- Shuts the low-voltage relay room, at the upper front of a 12 kV panel, off from the busbars behind it.
- Datum: x from the panel's left side, y back from the frame's front, z from the floor.
- Frame: posts' inner faces at x = 30 and 870; front rails' rear faces at y = 30, their tops at z = 1583 and 2160.
- The nearest busbar edge is at y = 325 and needs 125 mm of air.
- A steel deck meets the rear at z = 1635. A 60 mm busbar beam rests on top, at x = 420, y 140 to 190.
- On the wall: 4.2 mm tapping screws at x = 225 and 675, z = 1730, and at x = 250 and 650, z = 1630; clips for 6.5 mm holes at x = 300 and 540, z = 2090.
- Cables leave downward through grommets for 32 mm holes at (x, y) = (150, 74) and (830, 82).
- 400 a year; no press tools.

One folded sheet makes back wall, floor, ceiling and both sides, so no seam runs between the relays and the busbar room; only small bend reliefs stay open in its corners. DC01 of 2 mm folds well and can be welded to the posts. Laser and press brake need no tool of their own at 400 a year.

The box is 840 mm wide and 579 mm high, which fills the space between the posts and from rail to rail. Its floor and ceiling end level with the tops of the two rails. It is 160 mm deep and starts behind the rails, so the back wall stands at y = 190. That leaves 135 mm to the nearest busbar, where 125 mm is needed.

The four sides close the corners to 0.2 mm. The wall has 3.2 mm pilot holes for the tapping screws and two 6.5 mm holes for the clips. Both 32 mm cable holes are in the floor only, which keeps the looms out of the busbar room.

The model, in CadQuery:

```python
"""Relay box. Back wall, floor, ceiling and sides of the relay room; z points to the rear and y downward.
Origin: the middle of the back wall's rear face, which stands at x = 450, y = 190, z = 1870.5 in the panel."""

import cadquery as cq

WIDTH = 900
MIDDLE = WIDTH / 2
SHEET, CORNER_GAP = 2, 0.2
MEMBER_DEEP = 30
CLEAR_X = WIDTH - 2 * MEMBER_DEEP
PILOT = {2.9: 2.4, 4.2: 3.2, 6.3: 5}  # holes for tapping screws
RELAY_ROOM_Y, RELAY_ROOM_Z = 190, (1581, 2160)
DIN_RAIL_Z = 1730
DIN_SCREW_X = (-225, 225)
DUCT_Z = 1630
DUCT_SCREW_X = (-200, 200)
LOOM_HOLES, LOOM_HOLE_D = [(150, 74), (830, 82)], 32  # (x, y) in the floor of the relay room
LEVER_Z = 2090
LEVER_CLIP_X = (300, 540)
LEVER_CLIP_HOLE = 6.5


def channel(wide, long, deep, thick):
    """A folded channel along y: its back lies on z = 0, centred, and its legs point toward -z."""
    outside = (
        cq.Workplane("XY", origin=(0, 0, -deep))
        .box(wide, long, deep, centered=(True, True, False))
        .edges("|Y and >Z")
        .fillet(2 * thick)
    )
    inside = (
        cq.Workplane("XY", origin=(0, 0, -deep))
        .box(wide - 2 * thick, long, deep - thick, centered=(True, True, False))
        .edges("|Y and >Z")
        .fillet(thick)
    )
    return outside.cut(inside)


def tray(wide, high, deep, thick=SHEET):
    """A sheet with its face on z = 0 and four flanges toward -z that close the corners."""
    bend = 2 * thick
    relief = bend + thick / 2
    sides = channel(wide, high - 2 * relief, deep, thick)
    ends = channel(high, wide - 2 * relief, deep, thick).rotate((0, 0, 0), (0, 0, 1), 90)

    # below the bends the flanges run on into the corners
    rim = cq.Workplane("XY", origin=(0, 0, -deep))
    side_flanges = (
        rim.rarray(wide - thick, 1, 2, 1)
        .rect(thick, high - 2 * (thick + CORNER_GAP))
        .extrude(deep - relief)
    )
    end_flanges = (
        rim.rarray(1, high - thick, 1, 2)
        .rect(wide - thick, thick)
        .extrude(deep - relief)
    )
    return sides.union(ends).union(side_flanges).union(end_flanges)


level = sum(RELAY_ROOM_Z) / 2
screws = [(x, DIN_RAIL_Z) for x in DIN_SCREW_X] + [(x, DUCT_Z) for x in DUCT_SCREW_X]

result = (
    tray(CLEAR_X, RELAY_ROOM_Z[1] - RELAY_ROOM_Z[0], RELAY_ROOM_Y - MEMBER_DEEP)
    .copyWorkplane(cq.Workplane("XY"))
    .pushPoints([(x, level - z) for x, z in screws])
    .hole(PILOT[4.2])
    .copyWorkplane(cq.Workplane("XY"))
    .pushPoints([(x - MIDDLE, level - LEVER_Z) for x in LEVER_CLIP_X])
    .hole(LEVER_CLIP_HOLE)
    .copyWorkplane(cq.Workplane("XZ"))
    .pushPoints([(x - MIDDLE, y - RELAY_ROOM_Y) for x, y in LOOM_HOLES])
    .hole(LOOM_HOLE_D)
)
```
